This cover closes a box of pipette tips, opens with one finger (5 N at most), folds back at least 180° and stays attached. Datum: centre of the box's rim, z 0 on its top face, +y rearward, mm.

The rim is 114 × 78 outside. In front of it, a fixed catch 6.6 wide stands at y −40.5 to −41.5, top at z 1.5. Its nose reaches y −42.6 with a flat underside at z −5; its brackets lie below z −3.5. At the rear, 2.6 balls are centred at x ±31.8, y 45, z −1, on the inner faces (x ±32) of lugs 1.6 thick and 2.5 in radius.

Clear the tips, 107.7 × 71.7 overall and 21.6 high, the deck that carries them, 110 × 74 and 6 high, and its two tabs, 14 wide at x 0, reaching y ±38.7 and z 8.5. Total height above the rim: 37 at most. Tips must stay visible. Cleaning is by ethanol, bleach or autoclave at 121 °C. We build 500,000 a year.

One finger has to open it, so the latch is a sprung tab moulded with the cover. The tab is 0.9 mm thick and hangs from a 1.2 mm shelf, so that the two share the bending. A 7.6 mm window clears the catch by 0.5 mm a side, and the hook at its lower edge takes 0.9 mm under the nose. The tab's end stands out at 8° for the fingertip.

At the rear, two ears carry 2.8 mm sockets, 0.1 mm clear all round the balls. A groove sloping at 25° leads each ball in, so the cover clips on from above.

Walls and roof are 1 mm. Fourteen upright ribs stiffen the walls, and their lower ends stand on the rim. The roof's inside is 25 mm above the rim, 3.4 mm over the tips.

Medical polypropylene is translucent, springs back and stands the autoclave. The injection mould needs three slides: one for the clasp and its window, and one for each socket.

The part in FreeCAD (millimetres):

```python
"""Lid. Its z 0 is its lower edge, 3 mm below the rim's top face; RIM_Z, CATCH_Z, HINGE_Z and LID_Z count from the box's underside."""

import FreeCAD as App
import Part
from FreeCAD import Vector
from math import cos, radians, sin, tan

PITCH = 9
WALL = 1
DRAFT = 0.6
SHUT_OFF = 4  # degrees, of edges along which a mould's halves shut on each other
LEAN, SHUT_LEAN = tan(radians(DRAFT)), tan(radians(SHUT_OFF))
PLAY = 0.2
LAND = 0.5
RIM_Z = 78
CATCH_Z = 73
NOSE_Y = 42.6
HINGE_X, HINGE_Y, HINGE_Z = 32, 45, 77  # the lugs' inner faces and the axis
BALL_D, BALL_PROUD, SOCKET_D = 2.6, 1.5, 2.8
LUG_T = 1.6
EAR_T = 2
EAR_R = 3
ENTRY_ANGLE = 25  # of the groove that leads a ball to its socket
BALL_X = HINGE_X - BALL_PROUD + BALL_D / 2
LUG_NOTCH_X, LUG_NOTCH_H = (HINGE_X - PLAY, HINGE_X + LUG_T + PLAY), 3.5  # in the lid's edge
LID_L, LID_W, LID_H, LID_R, LID_EDGE_R, LID_Z = 116.5, 80.5, 29, 3.75, 3, 75
LONG_RIBS, SHORT_RIBS, RIB_T, RIB_DEPTH = 4, 3, 0.5, 1.6
LEAD_ANGLE = 15  # inside the lower edge
CLASP_W, CLASP_END_W, CLASP_Y, CLASP_R, CLASP_SPLAY = 19, 9, 42.8, 2, 8
CLASP_T, SHELF_T = 0.9, 1.2  # the tab is thinner than its shelf, so that they share the bending
CLASP_TOP, CLASP_WAIST, CLASP_END = 3.5, -1, -13  # from the lid's lower edge
WINDOW_W, HOOK_BITE, HOOK_RAMP, HOOK_RIB_T, HOOK_PLAY = 7.6, 0.9, 5.5, 1.2, 0.15
CLASP_ROOT = CLASP_TOP - SHELF_T
HOOK_Y, HOOK_Z = NOSE_Y - HOOK_BITE, CATCH_Z - HOOK_PLAY - LID_Z
DOT_D, DOT_H, DOT_PITCH, DOT_Z = 1.6, 0.5, 4, -8


def prism(points, direction):
    """A polygon, extruded."""
    return Part.Face(Part.makePolygon(points + points[:1])).extrude(direction)


def rectangle(x, y, z, length, width):
    """A level rectangular wire around a centre."""
    dx, dy = length / 2, width / 2
    corners = [Vector(x + i * dx, y + j * dy, z) for i, j in ((-1, -1), (1, -1), (1, 1), (-1, 1))]
    return Part.makePolygon(corners + corners[:1])


def rounded_block(inset, height, taper):
    """A block with round corners, so far inside the lid's outline, that narrows upward."""
    x, y = LID_L / 2 - LID_R, LID_W / 2 - LID_R
    wires = []
    for z in (0, height):
        radius = LID_R - inset - z * tan(radians(taper))
        arcs = [Part.makeCircle(radius, Vector(i * x, j * y, z), Vector(0, 0, 1), start, start + 90)
                for i, j, start in ((1, 1, 0), (-1, 1, 90), (-1, -1, 180), (1, -1, 270))]
        edges = []
        for arc, following in zip(arcs, arcs[1:] + arcs[:1]):
            edges += [arc, Part.makeLine(arc.Vertexes[-1].Point, following.Vertexes[0].Point)]
        wires.append(Part.Wire(edges))
    return Part.makeLoft(wires, True, True)


def both_sides(shape):
    """A shape and its mirror image on the lid's other half."""
    return [shape, shape.mirror(Vector(0, 0, 0), Vector(1, 0, 0))]


def clasp_y(z, depth=0):
    """A place in the splayed clasp, so deep behind its face."""
    return depth - CLASP_Y - (CLASP_TOP - z) * tan(radians(CLASP_SPLAY))


def clasp():
    """The tab in front of the lid, on its shelf: window, hook, three lead-in ribs and three grip dots."""
    root = (WALL - LID_W) / 2
    knee, crook = (-CLASP_Y, CLASP_TOP), (clasp_y(CLASP_ROOT, CLASP_T), CLASP_ROOT)
    section = [(root, CLASP_TOP), knee, (clasp_y(CLASP_END), CLASP_END), (clasp_y(CLASP_END, CLASP_T), CLASP_END),
               crook, (root, CLASP_ROOT)]
    tab = prism([Vector(-CLASP_W / 2, y, z) for y, z in section], Vector(CLASP_W, 0, 0))
    for corner, radius in ((knee, CLASP_R), (crook, CLASP_R - CLASP_T)):
        middle = Vector(0, *corner)
        tab = tab.makeFillet(radius, [e for e in tab.Edges if (e.CenterOfMass - middle).Length < 0.01])

    half = [(CLASP_END_W / 2, CLASP_END), (CLASP_W / 2, CLASP_WAIST), (CLASP_W / 2, CLASP_TOP)]
    outline = half + [(-x, z) for x, z in reversed(half)]
    face = prism([Vector(x, 0, z) for x, z in outline], Vector(0, -LID_W, 0))
    face = face.makeFillet(CLASP_R, [e for e in face.Edges if e.Length > LID_W - 1 and e.CenterOfMass.z < 0])
    window = Part.makeBox(WINDOW_W, LID_W, CLASP_TOP - HOOK_Z, Vector(-WINDOW_W / 2, -LID_W, HOOK_Z))
    tab = tab.common(face).cut(window)

    inner, foot = clasp_y(HOOK_Z, CLASP_T / 2), HOOK_Z - HOOK_RAMP
    details = [Part.makeBox(WINDOW_W, -HOOK_Y - inner, WALL, Vector(-WINDOW_W / 2, inner, HOOK_Z - WALL))]
    ramp = [(clasp_y(foot, CLASP_T), foot), (-HOOK_Y, HOOK_Z - WALL), (inner, HOOK_Z - WALL)]
    for k in (-1, 0, 1):
        x = k * (WINDOW_W - HOOK_RIB_T) / 2 - HOOK_RIB_T / 2
        details.append(prism([Vector(x, y, z) for y, z in ramp], Vector(HOOK_RIB_T, 0, 0)))
        centre = Vector(k * DOT_PITCH, clasp_y(DOT_Z, DOT_D / 2 - DOT_H), DOT_Z)
        details.append(Part.makeSphere(DOT_D / 2, centre, Vector(0, -1, 0), 0, 90, 360))
    return tab.fuse(details).removeSplitter()


shells = []
for inset in (0, WALL):
    shell = rounded_block(inset, LID_H - inset, DRAFT)
    top_edges = [e for e in shell.Edges if e.CenterOfMass.z > LID_H - inset - 0.01]
    shells.append(shell.makeFillet(LID_EDGE_R - inset, top_edges))
outside, cavity = shells

# Upright ribs stiffen the walls; their lower ends stand on the base's rim
height = LID_Z + LID_H - RIM_Z
places = [((i - (LONG_RIBS - 1) / 2) * 2 * PITCH, s * (LID_W / 2 - WALL), RIB_T, 2 * RIB_DEPTH)
          for i in range(LONG_RIBS) for s in (-1, 1)]
places += [(s * (LID_L / 2 - WALL), (i - (SHORT_RIBS - 1) / 2) * PITCH, 2 * RIB_DEPTH, RIB_T)
           for i in range(SHORT_RIBS) for s in (-1, 1)]
ribs = []
for x, y, length, width in places:
    lower = rectangle(x, y, LID_H - height, length, width)
    upper = rectangle(x, y, LID_H, length + 2 * height * LEAN, width + 2 * height * LEAN)
    ribs.append(Part.makeLoft([lower, upper], True, True))

lid = outside.cut(cavity.cut(ribs))
lid = lid.cut(rounded_block(LAND, RIM_Z - LID_Z, LEAD_ANGLE)).removeSplitter()
lid = lid.fuse(clasp()).removeSplitter()

# Notches for the hinge lugs, and braced ears with the sockets and entry grooves for their balls
axis_z = HINGE_Z - LID_Z
near, far = LUG_NOTCH_X
notch = prism([Vector(near, 0, 0), Vector(far + LUG_NOTCH_H * SHUT_LEAN, 0, 0),
               Vector(far, 0, LUG_NOTCH_H), Vector(near, 0, LUG_NOTCH_H)], Vector(0, LID_W, 0))
lid = lid.cut(both_sides(notch))

ear_x = HINGE_X - PLAY
root, top = (LID_W - WALL) / 2, axis_z + EAR_R
# The ear's lower edge aims at the lowest point of its round end and meets the round a little before
toe, lowest = Vector(ear_x, LID_W / 2, 0), Vector(ear_x, HINGE_Y, axis_z - EAR_R)
chord = toe - lowest
meeting = lowest + chord * (2 * EAR_R * chord.z / chord.Length ** 2)
crest = Vector(ear_x, HINGE_Y, top)
sides = Part.makePolygon([crest, Vector(ear_x, root, top), Vector(ear_x, root, 0), toe, meeting])
end = Part.Arc(meeting, Vector(ear_x, HINGE_Y + EAR_R, axis_z), crest).toShape()
ear = Part.Face(Part.Wire(sides.Edges + [end])).extrude(Vector(-EAR_T, 0, 0))

brace = Part.makeLoft([rectangle(ear_x - EAR_T / 2, root + reach / 2, z, thick, reach)
                       for z, thick, reach in ((top, EAR_T, HINGE_Y - root), (LID_H - LID_EDGE_R, WALL, LAND))],
                      True, True)
lid = lid.fuse(both_sides(ear)).removeSplitter()
lid = lid.fuse(both_sides(brace)).removeSplitter()

socket = Part.makeSphere(SOCKET_D / 2, Vector(BALL_X, HINGE_Y, axis_z), Vector(1, 0, 0))
lid = lid.cut(both_sides(socket))
entry_x = ear_x + SOCKET_D / 2
along = Vector(sin(radians(ENTRY_ANGLE)), 0, cos(radians(ENTRY_ANGLE)))
entry = Part.makeCylinder(SOCKET_D / 2, 3 * EAR_R, Vector(entry_x, HINGE_Y, axis_z) - along * (1.5 * EAR_R), along)
lid = lid.cut(both_sides(entry))

result = lid.removeSplitter()
Part.show(result)
```
